This part ends a robot's wrist and carries the customer's tool. Heights are from the tool face, angles from the tool's pin.

- Tool side: ISO 9409-1-50-4-M6, with a 63 h8 register, a 31.5 H7 recess and a 6 H7 pin hole.
- Wrist side: a collar with a 52 H7 bore, 70.8 mm outside, ends at 21.5 mm. Its six M3 clearance holes lie on a 59 mm circle from 30°, and a 3.03 mm dowel hole at 30.25 mm radius, 0°.
- A light ring's gasket rests at 24 mm height, between 70.8 and 77 mm diameter.
- A round circuit board, 51 mm across, sits on a 0.5 mm heat pad at 25.5 mm height. It has three M2.5 holes on a 43 mm circle from 0°, and gives off heat.
- An M8 x 0.5 socket enters at 180°, 15 mm high; its eight leads run to the board.
- The wrist drives can apply 36 N m. Tools change often.
- 1,500 a year, IP65.

Nearly every face is round about one axis, so the flange is turned from 6061-T6 bar, then drilled and anodised. Aluminium also spreads the board's heat.

A 51.98 mm pilot centres it in the collar, and a dowel in line with the tool's pin hole clocks it. The collar's foot stands in a groove, 2.5 mm below the rim that carries the light ring's gasket.

Behind the tool recess, a pocket 36 mm across and 16.5 mm deep takes the socket's leads. A 3 mm web stays between the two. The ledge round the pocket supports the board and takes its heat.

The socket has a flat spot 12 mm across for its gasket, and its hole opens into the pocket. When 36 N m bends the tool across a diagonal, the most loaded tool screw pulls about 36 / (2 × 0.025) = 720 N. Their threads are 9 mm long, 1.5 diameters, and blind, so no water passes them. Frequent tool changes would wear bare aluminium threads, so each of the four holes holds a stainless wire thread insert, M6 and 9 mm long, wound in after anodising. For it the hole is drilled 6.3 mm wide and 12 mm deep, and tapped 10 mm deep with the insert's own tap, 7.3 mm across.

The model, in CadQuery:

```python
"""Tool flange. z = 0 is the last joint's origin: the tool face lies at z = -92 and looks down, so a height in the brief is z + 92. The tool's pin is on +x."""

import math
import cadquery as cq

TOOL_LENGTH = 92
PILOT = 0.02  # play of the pilot in the collar, on the diameter
LEAD_IN = 0.5
EDGE = 0.3
PITCH = {2.5: 0.45, 3: 0.5, 7.3: 1, 8: 0.5}  # M8 is a fine thread, the socket's; 7.3 takes an M6 wire thread insert
DRILL_POINT = 140
DOWEL_D = 3
DOWEL_IN = 5
DOWEL_PRESS = 0.02
FLOOR_WIDTH = 6.5  # the dowel lies half of this inside SLEEVE_R

# the last joint
R = 38.5
SLEEVE_R = 33.5
DOWEL_R = SLEEVE_R - FLOOR_WIDTH / 2

LIGHT_BOTTOM = -68
LIGHT_SEAT_R = 35.4
COLLAR_BORE_R, COLLAR_SCREW_R = 26, 29.5
TOOL_POCKET_R, TOOL_POCKET_FLOOR, TOOL_BOARD_SCREW_R = 18, -83, 21.5
TOOL_BOARD_Z = LIGHT_BOTTOM + 1.5
COLLAR_FOOT, COLLAR_FOOT_PLAY = LIGHT_BOTTOM - 2.5, 0.2  # the collar stands in a groove of the flange, whose inner wall is the pilot
REGISTER_D, REGISTER_HEIGHT, RECESS_D, RECESS_DEPTH, TOOL_BOLT_R, TOOL_PIN_D = 63, 6.5, 31.5, 6, 25, 6  # ISO 9409-1-50-4-M6
SOCKET_Z = -77
SOCKET_R = 37.5
SOCKET_SPOT_D = 12


def blind_hole(d, depth, drill_d, drill_depth):
    """The cutter of a drilled hole, widened to d down to depth; it goes down from the origin."""
    r = drill_d / 2
    point = r / math.tan(math.radians(DRILL_POINT / 2))
    return (
        cq.Workplane("XZ")
        .polyline([(0, 0), (d / 2, 0), (d / 2, -depth), (r, -depth), (r, -drill_depth), (0, -drill_depth - point)])
        .close()
        .revolve(360, (0, 0), (0, 1))
        .val()
    )


def tapped(d, depth):
    cutter = blind_hole(d, depth, d - PITCH[d], depth + 2 * PITCH[d])
    return lambda place: cutter.moved(place)


def reamed(d, depth):
    cutter = blind_hole(d, depth, d - 0.2, depth + 0.8)
    return lambda place: cutter.moved(place)


face, step = -TOOL_LENGTH, REGISTER_HEIGHT - TOOL_LENGTH
recess, register = RECESS_D / 2, REGISTER_D / 2
pilot, groove = COLLAR_BORE_R - PILOT / 2, LIGHT_SEAT_R + COLLAR_FOOT_PLAY

tool_face = cq.Workplane(cq.Plane((0, 0, face), (1, 0, 0), (0, 0, -1)))
collar_seat = cq.Workplane("XY", origin=(0, 0, COLLAR_FOOT))
board_seat = cq.Workplane("XY", origin=(0, 0, TOOL_BOARD_Z))
socket_seat = cq.Workplane(cq.Plane((-SOCKET_R, 0, SOCKET_Z), (0, 1, 0), (-1, 0, 0)))

flange = (
    cq.Workplane("XZ")
    .polyline([
        (0, face + RECESS_DEPTH),
        (recess, face + RECESS_DEPTH),
        (recess, face + LEAD_IN),
        (recess + LEAD_IN, face),
        (register - LEAD_IN, face),
        (register, face + LEAD_IN),
        (register, step),
        (R - 1, step),
        (R, step + 1),
        (R, LIGHT_BOTTOM),
        (groove, LIGHT_BOTTOM),
        (groove, COLLAR_FOOT),
        (pilot, COLLAR_FOOT),
        (pilot, TOOL_BOARD_Z - EDGE),
        (pilot - EDGE, TOOL_BOARD_Z),
        (TOOL_POCKET_R + EDGE, TOOL_BOARD_Z),
        (TOOL_POCKET_R, TOOL_BOARD_Z - EDGE),
        (TOOL_POCKET_R, TOOL_POCKET_FLOOR),
        (0, TOOL_POCKET_FLOOR),
    ])
    .close()
    .revolve(360, (0, 0), (0, 1))
)

# tool face
flange = (
    flange.copyWorkplane(tool_face)
    .polarArray(TOOL_BOLT_R, 45, 360, 4)
    .cutEach(tapped(7.3, 10), True)  # for stainless wire thread inserts, M6 and 9 long
    .copyWorkplane(tool_face)
    .pushPoints([(TOOL_BOLT_R, 0)])
    .cutEach(reamed(TOOL_PIN_D, 7), True)
)

# collar and board
flange = (
    flange.copyWorkplane(collar_seat)
    .pushPoints([(DOWEL_R, 0)])
    .cutEach(reamed(DOWEL_D - DOWEL_PRESS, DOWEL_IN), True)
    .copyWorkplane(collar_seat)
    .polarArray(COLLAR_SCREW_R, 30, 360, 6)
    .cutEach(tapped(3, 9), True)
    .copyWorkplane(board_seat)
    .polarArray(TOOL_BOARD_SCREW_R, 0, 360, 3)
    .cutEach(tapped(2.5, 5.5), True)
)

# socket, with its way into the pocket
flange = (
    flange.cut(socket_seat.circle(SOCKET_SPOT_D / 2).extrude(2))
    .cut(socket_seat.circle((8 - PITCH[8]) / 2).extrude(-(SOCKET_R - TOOL_POCKET_R + 1)))
    .copyWorkplane(socket_seat)
    .pushPoints([(0, 0)])
    .cutEach(tapped(8, 8), True)
)

result = flange
```
